Beside a manipulator's arm, a counterweight slides on a long upright rod. The rod's upper end has to be held to the arm's side plate.

Datum: the rod's axis and its top end.
- Rod: 20 mm outside diameter, held from below at its other end.
- Side plate: 12 mm thick, its inner face 14 mm from the rod's axis. The plate does not reach the rod. Two countersunk M5 holes lie 43 and 58 mm to one side of the axis, 4 mm below the rod's end.
- A rubber ring, 32 mm across and 6 mm thick, is bonded underneath, round the rod, to catch the weight if it overruns. The weight's normal stroke ends 132 mm below the ring. About 67 mm above that end, the weight's edge would meet the rim of a rope pulley on the side plate, which overlaps its path by 2 mm.
- Side load: under 100 N, in any direction as the arm swings.
- The rod must not escape upward.
- Indoor use, 60 a year.

The load is small: 100 N about 50 mm from the screws makes 5 N·m, or roughly 330 N on each of two M5 screws 15 mm apart. A small block of 6061 aluminium, milled from plate, is ample.

In plan it is a lever shape, 14 mm in radius round the rod and 5 mm at the far end. Both rounds touch the line of the side plate, so one long side is flat and seats against it. The screws come through the plate into threads cut right across the block.

The rod enters a blind bore, 20.2 mm across and 16 mm deep. The 4 mm left above it stops the rod from rising more than 2 mm, with no pin or set screw. Those 2 mm are play for errors in the rod's own 1689 mm and in the arm: in a bore 14 mm deep the rod would just touch the end, and a rod 1 mm too long would hold the threads 1 mm above the plate's holes. The flat underside round the bore takes the rubber ring. Bonded straight to it, though, the ring catches nothing, since an overrunning weight strikes the pulley first. So a sleeve 75 mm long, 20.4 mm inside and 28 mm outside, is asked of the ring's designer, to be bonded between block and ring: the weight then meets the ring after 57 mm, 10 mm short of the pulley. The block is 20 mm high in all. The sleeve is a piece of its own, so the program leaves it out.

CAD program (build123d, mm):

```python
"""Rod top. The rod's axis is at x 52, y -127 and its top end at z 374, with z up; the side plate's inner face is at x 66."""

from math import acos, atan2, cos, degrees, hypot, radians, sin
from build123d import *

SLIP = 0.1
PITCH = {3: 0.5, 4: 0.7, 5: 0.8, 6: 1, 8: 1.25, 10: 1.5, 12: 1.75, 16: 2}
PLATE_X = 66
MASTER_OFFSET = 40
ROD_AT = (52, -87)
ROD_D = 20
ROD_Z = (-1315, 374)
X = Vector(1, 0, 0)


def polar(r, angle):
    return r * cos(radians(angle)), r * sin(radians(angle))


def facing(at, out):
    """A place on a face, with its z pointing out of the metal."""
    return Plane(origin=at, z_dir=out).location


def hole(places, d, depth, kind="drill", blind=False, sink=0):
    """Drilled, reamed, bored, flat-bottomed, tapped or fine-tapped holes. A blind thread is drilled three pitches deeper."""
    points = [(0, SLIP), (sink / 2 + SLIP, SLIP), (d / 2, (d - sink) / 2)] if sink else [(0, SLIP), (d / 2, SLIP)]
    points.append((d / 2, -depth))
    if blind and kind == "tap":
        points += [((d - PITCH[d]) / 2, -depth), ((d - PITCH[d]) / 2, -depth - 3 * PITCH[d])]
    r, z = points[-1]
    with BuildPart(mode=Mode.PRIVATE) as cutter:
        with BuildSketch(Plane.XZ):
            Polygon(*points, (0, z - 0.6 * r * blind), align=None)
        revolve(axis=Axis.Z)
    with Locations(*places):
        add(cutter.part, mode=Mode.SUBTRACT)


def tapped(places, size, depth, blind=True):
    hole(places, size, depth, "tap", blind)


def tapered(a, ra, b, rb):
    """A lever's outline: two round ends and their tangents."""
    way, lean = degrees(atan2(b[1] - a[1], b[0] - a[0])), degrees(acos((ra - rb) / hypot(b[0] - a[0], b[1] - a[1])))
    with BuildSketch() as outline:
        for centre, r in ((a, ra), (b, rb)):
            with Locations(centre):
                Circle(r)
        Polygon(*[Vector(c) + polar(r, way + s * lean) for c, r, s in ((a, ra, -1), (b, rb, -1), (b, rb, 1), (a, ra, 1))], align=None)
    return outline.sketch


ROD_TOP_HOLES = [facing((PLATE_X, y, ROD_Z[1] - 4), X) for y in (-84, -69)]

at = (ROD_AT[0], ROD_AT[1] - MASTER_OFFSET)
with BuildPart() as p:
    with BuildSketch(Plane.XY.offset(ROD_Z[1] - 14)):
        add(tapered(at, PLATE_X - ROD_AT[0], (PLATE_X - 5, -64), 5))
    extrude(amount=20)
    with BuildSketch(Plane.XY.offset(ROD_Z[1] + 2)):  # end play for the rod
        with Locations(at):
            Circle(ROD_D / 2 + 0.1)
    extrude(amount=-16, mode=Mode.SUBTRACT)
    tapped(ROD_TOP_HOLES, 5, 18, blind=False)

result = p.part
```
